- Under the base joint of a robot arm, this piece guides the foot of the cable tube and keeps the cables off the belt drive.
- Datum: joint axis, x rearward, y to the arm's right, angles from x toward y; depths below the plate that carries the motor.
- Fixing: two M4 threads in that plate at (−26, 26) and (27, −40).
- Tube: 33 outside, 30 bore, ends at depth 22, turns ±170°.
- Belt: radius 30 about the axis, pulley down to depth 18.
- Motor pulley: 105 from the axis at 10°, ±1.5 for tensioning; radius 25, down to depth 19. Its shaft ends at depth 24.
- Motor screws: four M5 at ±45° and ±135° on a 70 mm circle round that shaft; their button heads, 9.5 across, reach depth 2.75 and move with the motor.
- Two cable bundles, 14.6 across, arrive at −18° and −36° and need tying at radius 88 and 64.
- Floor at depth 42.
- Belt tension and motor screws must be reachable from below. 150 a year.

Guide and guard lie in the same place, so one sintered PA12 piece does both.

A 3 mm bridge hangs at depth 22 on two 9 mm posts. Its bore of 33.4 mm steadies the tube, and a rounded mouth below covers the tube's cut end where the cables bend.

Round the belt runs a tray with 2 mm walls. It stays 2 mm clear of belt, pulleys and shaft at either end of the motor's travel; the thicker bridge passes 1 mm under the joint's pulley. A well goes deeper for the motor's pulley and another for its shaft, down to depth 28. The tray's rim ends 0.5 mm under the plate, so the posts alone set the height.

Two fingers, 10 mm wide, hold the ties at radius 88 and 64. The cables then pass under the tray, above the floor.

On the side away from them a window lets a finger try the belt, and a slot in the floor admits the key to a motor screw.

CAD program (FreeCAD, mm):

```python
"""J1 steady, drawn upside down: z = 0 lies on the joint axis at depth 22 and z points down, so y is the reverse of the brief's. The carrier is the plate that carries the motor."""

import math
import FreeCAD as App
import Part
from FreeCAD import Vector

CARRIER_Z = 58
CARRIER_T = 6
M400 = {"pcd": 70, "m": 5, "shaft": 14, "reach": 30}
KEY = (5, 2)
SLIDE = 1.5
T5 = {"pitch": 5, "face": 14, "inside": 0.57, "back": 1.1}
RIM = 1
RIM_OUT = 2
B1 = {"tooth": T5, "small": 30, "large": 36, "teeth": 75}
MOTOR_WAYS = {1: 10, 2: -57, 3: -85.3, 4: -100.4}  # direction from each axis to its motor
J1_BELT = 41
FLOAT = 0.5
J1_TUBE = (33, 30, 56, 3, 30)
MOUTH = 3
SINTER_PLAY = 0.4
STEADY_T, STEADY_POST, STEADY_SINK, STEADY_SUNK = 3, 9, 8, 1  # a steady carries the far end of each tube
J1_POSTS = [Vector(-26, -26, 0), Vector(27, 40, 0)]
BUNDLE, HORN = 14.6, (10, 3)  # a tie binds seven lines to a horn, which is this wide and thick
TIE_W = 3.6
BASE_RUNS = (18, 36)
BASE_TIES = (88, 64)
GUARD_WALL, GUARD_GAP = 2, 2  # the J1 steady is also the guard of the belt, and its tray keeps this far from belt, pulleys and motor shaft, wherever the motor is set
GUARD_WINDOW = (40, 92, 20)  # on the side away from the harness, to try the belt's tension and reach a screw: from, to, and how far from the middle
ORIGIN = Vector(0, 0, 0)
Z_AXIS = Vector(0, 0, 1)


def polar(r, degrees, about=ORIGIN):
    return about + Vector(r * math.cos(math.radians(degrees)), r * math.sin(math.radians(degrees)), 0)


def pitch_r(tooth, teeth):
    return tooth["pitch"] * teeth / (2 * math.pi)


def centres(belt):
    """Distance between the pulleys of a belt."""
    r1, r2, c = pitch_r(belt["tooth"], belt["small"]), pitch_r(belt["tooth"], belt["large"]), 100
    for _ in range(8):
        a = math.asin((r1 - r2) / c)
        c = (belt["tooth"]["pitch"] * belt["teeth"] - r1 * (math.pi + 2 * a) - r2 * (math.pi - 2 * a)) / (2 * math.cos(a))
    return c


CLEAR = {3: 3.4, 4: 4.5, 5: 5.5}


def tip_r(tooth, teeth):
    return pitch_r(tooth, teeth) - tooth["inside"]


J1_TIES = [App.Placement(ORIGIN, App.Rotation(Z_AXIS, a)) * App.Placement(Vector(r, 0, BUNDLE / 2), App.Rotation(Vector(0, 1, 0), 90))
           for a, r in zip(BASE_RUNS, BASE_TIES)]


def face_of(curves):
    return Part.Face(Part.Wire([curve.toShape() for curve in curves]))


def slot(start, end, across, z, high):
    """An upright slot-shaped block between two arc centres."""
    r = across / 2
    angle = math.degrees(math.atan2(end.y - start.y, end.x - start.x))
    along, side = polar(r, angle), polar(r, angle + 90)
    face = face_of([
        Part.LineSegment(start - side, end - side),
        Part.Arc(end - side, end + along, end + side),
        Part.LineSegment(end + side, start + side),
        Part.Arc(start + side, start - along, start - side),
    ])
    face.translate(Vector(0, 0, z))
    return face.extrude(Vector(0, 0, high))


def horn(long):
    """A finger beside the bundle, with a lip that keeps the tie on."""
    wide, thick = HORN
    r = (BUNDLE + thick) / 2
    inner, corner = BUNDLE / 2, thick / 2 + math.sqrt(r ** 2 - (wide / 2) ** 2)
    a, b = Vector(inner, -wide / 2, -long), Vector(corner, -wide / 2, -long)
    c, d = Vector(corner, wide / 2, -long), Vector(inner, wide / 2, -long)
    finger = face_of([
        Part.LineSegment(a, b),
        Part.Arc(b, Vector(thick / 2 + r, 0, -long), c),
        Part.LineSegment(c, d),
        Part.LineSegment(d, a),
    ]).extrude(Vector(0, 0, long + TIE_W / 2 + 1))
    lip = Part.makeBox(thick + 0.5, wide, 2, Vector(inner, -wide / 2, (TIE_W + SINTER_PLAY) / 2))
    return finger.fuse(lip).removeSplitter()


def bell_mouth(tube, z):
    """A rounded mouth that covers the cut end of a tube."""
    r = tube[1] / 2 - 0.1
    out, top, bend = tube[1] / 2 + MOUTH + 1, z + MOUTH, MOUTH - 0.5
    a, b, c = Vector(r, 0, z), Vector(out, 0, z), Vector(out, 0, top)
    d, e = Vector(r + bend, 0, top), Vector(r, 0, top - bend)
    middle = Vector(r + bend * (1 - math.sqrt(0.5)), 0, top - bend * (1 - math.sqrt(0.5)))
    section = face_of([
        Part.LineSegment(a, b),
        Part.LineSegment(b, c),
        Part.LineSegment(c, d),
        Part.Arc(d, middle, e),
        Part.LineSegment(e, a),
    ])
    return section.revolve(ORIGIN, Z_AXIS, 360)


def belt_guard(high):
    """A tray round the J1 belt, with wells for the motor's pulley and shaft. The motor lies along x; the rim ends just under the carrier, and bears on it if the lines push."""
    c, r_belt, r_rim = centres(B1), pitch_r(T5, B1["large"]) + T5["back"], tip_r(T5, B1["small"]) + RIM_OUT
    wells = [(r_rim, J1_TUBE[4] - J1_BELT + T5["face"] / 2 + RIM),
             (math.hypot(M400["shaft"] / 2 + KEY[1], KEY[0] / 2), J1_TUBE[4] - CARRIER_Z + M400["reach"])]
    (head, head_high, _), (start, end, aside) = HEADS[BUTTON][M400["m"]], GUARD_WINDOW
    slide = Vector(SLIDE, 0, 0)
    motor = Vector(c, 0, 0)

    bodies = []
    for wall in (GUARD_WALL, 0):
        more = GUARD_GAP + wall
        z = wall - GUARD_WALL
        near, far = r_belt + more, r_rim + more
        near_top, near_low = Vector(0, near, z), Vector(0, -near, z)
        bend_top, bend_low = Vector(c - SLIDE, far, z), Vector(c - SLIDE, -far, z)
        far_top, far_low = Vector(c + SLIDE, far, z), Vector(c + SLIDE, -far, z)
        body = face_of([
            Part.Arc(near_top, Vector(-near, 0, z), near_low),
            Part.LineSegment(near_low, bend_low),
            Part.LineSegment(bend_low, far_low),
            Part.Arc(far_low, Vector(c + SLIDE + far, 0, z), far_top),
            Part.LineSegment(far_top, bend_top),
            Part.LineSegment(bend_top, near_top),
        ]).extrude(Vector(0, 0, -(high - FLOAT)))
        for r, deep in wells:
            body = body.fuse(slot(motor - slide, motor + slide, 2 * (r + more), z, deep + GUARD_GAP + GUARD_WALL))
        bodies.append(body.removeSplitter())
    tray = bodies[0].cut(bodies[1])

    # notches for the heads of the motor's rear screws
    notch_w = head + 2 * (SLIDE + FLOAT)
    for angle in (MOTOR_WAYS[1] - 45, MOTOR_WAYS[1] + 45):
        notch = Part.makeBox(2 * head, notch_w, head_high + FLOAT, Vector(M400["pcd"] / 2 - head, -notch_w / 2, -high))
        notch.rotate(ORIGIN, Z_AXIS, angle)
        notch.translate(motor)
        tray = tray.cut(notch)

    # way for the key to the one screw that lies over the floor
    screw = polar(M400["pcd"] / 2, MOTOR_WAYS[1] + 135, motor)
    tray = tray.cut(slot(screw - slide, screw + slide, CLEAR[M400["m"]], -GUARD_WALL, 2 * GUARD_WALL))

    window = Part.makeBox(end - start, r_belt, high, Vector(start, -aside - r_belt, -high))
    return tray.cut(window).removeSplitter()


def steady(tube, posts, high, roots, guides):
    """A bridge under the pulley, in which the tube turns with its joint. The harness bends over its mouth, which stands still with the tie."""
    bridge = Part.makeCylinder(tube[0] / 2 + 5, STEADY_T, Vector(0, 0, -STEADY_T))
    arms = [slot(ORIGIN, end, STEADY_POST + 2, -STEADY_T, STEADY_T) for end in posts + roots]
    bridge = bridge.multiFuse(arms).removeSplitter()
    bridge = bridge.fuse(Part.makeCylinder(tube[1] / 2 + MOUTH + 1, FLOAT))
    for guide in guides:
        bridge = bridge.fuse(guide)
    for post in posts:
        bridge = bridge.fuse(Part.makeCylinder(STEADY_POST / 2, high, post - Vector(0, 0, high)))
    bridge = bridge.removeSplitter()
    for post in posts:
        bridge = bridge.cut(Part.makeCylinder(CLEAR[4] / 2, high, post - Vector(0, 0, high)))
        bridge = bridge.cut(Part.makeCylinder(STEADY_SINK / 2, STEADY_SUNK, post - Vector(0, 0, STEADY_SUNK)))
    bridge = bridge.cut(Part.makeCylinder((tube[0] + SINTER_PLAY) / 2, 2 * high, Vector(0, 0, -high)))
    return bridge.fuse(bell_mouth(tube, FLOAT)).removeSplitter()


HEADS = {"ISO4762": {3: (5.5, 3, 2.5), 4: (7, 4, 3), 5: (8.5, 5, 4)}, "ISO7380": {3: (5.7, 1.65, 2), 4: (7.6, 2.2, 2.5), 5: (9.5, 2.75, 3)},
         "ISO4026": {3: (3, 0, 1.5), 4: (4, 0, 2)}}  # across, high, key
BUTTON = "ISO7380"

roots = [polar(r - 14, a) for a, r in zip(BASE_RUNS, BASE_TIES)]
high = CARRIER_Z - CARRIER_T - J1_TUBE[4]

guard = belt_guard(high)
guard.rotate(ORIGIN, Z_AXIS, -MOTOR_WAYS[1])
horns = [horn(14).transformed(place.toMatrix()) for place in J1_TIES]

result = steady(J1_TUBE, J1_POSTS, high, roots, [guard] + horns)
Part.show(result)
```
